Protective sleeves are shrunk over fibre joints in a small oven, and this part holds the sleeve and passes heat to it. Dimensions in mm: x along the oven from its middle, y rearward from its middle line, z up from its foot.
- Sleeves up to 60 long and 4 across, laid in from above, lying at y = 2.
- Foil heater, 60 long, 24 W, glued round the outside of the lower 4.5.
- Rests under both ends, x = ±30.7 to ±32.7, at z = 10.5.
- Two plastic posts, tops at z = 16.6, at (±11, -5.5), with 2.2 mm tapping screws.
- Runs at about 200 °C, reached within seconds. As little heat as possible should go into the posts.
- One per tool, 3,000 a year.

Quick heating wants little metal that conducts well, so I use aluminium 5052 sheet only 0.38 mm thick. The trough weighs about 1.2 g and takes some 200 J to reach 200 °C, around 8 s of the heater's rated output.

It is a U, 5 mm wide and 6.1 deep inside, which takes a 4 mm sleeve with room to drop in. Its 66 mm length carries the 60 mm heater and leaves 3 mm bare at each end for the rests.

One wall folds over at the top toward the posts. A full-length flange would carry heat away along 66 mm, so only two tabs remain, each 6 mm wide. Their 2.4 mm holes leave play round the screws. Between them the metal grows by about 0.09 mm when hot, and the play takes that up.

It is laser-cut flat, but a press brake can't fold the U: the walls are deeper than the floor is wide, 6.1 against 5 mm, so at the second bend the first wall would reach 0.8 mm past the punch's middle. It therefore needs a small tool of its own. A bar 5 mm wide presses the blank into a slot 5.76 mm wide, and the tabs are then pressed down over the slot's edge.

The model, in CadQuery:

```python
"""Trough."""

import cadquery as cq

SIDES = (1, -1)
SLEEVE_Y, TROUGH_L, TROUGH_W, TROUGH_Z, TROUGH_T, TROUGH_EDGE = 2, 66, 5, (10.5, 17), 0.38, -8.3  # sleeves to 60 x 4
TROUGH_TAB = 6
TROUGH_SCREWS = [(s * 11, -5.5) for s in SIDES]


def span(width, middle=0):
    return middle - width / 2, middle + width / 2


t, (low, top), (a, b) = TROUGH_T, TROUGH_Z, span(TROUGH_W, SLEEVE_Y)

trough = (
    cq.Workplane("YZ")
    .polyline([
        (TROUGH_EDGE, top), (a, top), (a, low + t), (b, low + t), (b, top),
        (b + t, top), (b + t, low), (a - t, low), (a - t, top - t), (TROUGH_EDGE, top - t),
    ])
    .close()
    .extrude(TROUGH_L / 2, both=True)
)

bends = [
    (a, top, 2 * t), (a, low + t, t), (b, low + t, t),
    (b + t, low, 2 * t), (a - t, low, 2 * t), (a - t, top - t, t),
]
for y, z, r in bends:
    trough = trough.edges(cq.selectors.NearestToPointSelector((0, y, z))).fillet(r)

inner = TROUGH_SCREWS[0][0] - TROUGH_TAB / 2
outer = inner + TROUGH_TAB
for x0, x1 in (span(2 * inner), (outer, TROUGH_L), (-TROUGH_L, -outer)):  # only two tabs are left to take heat
    trough = trough.cut(
        cq.Workplane("XY", origin=(x0, TROUGH_EDGE, top - 2 * t))
        .box(x1 - x0, SLEEVE_Y - TROUGH_EDGE, 2 * t, centered=False)
    )

screws = cq.Workplane("XY", origin=(0, 0, top - t)).pushPoints(TROUGH_SCREWS).circle(2.4 / 2).extrude(t)

result = trough.cut(screws)
```
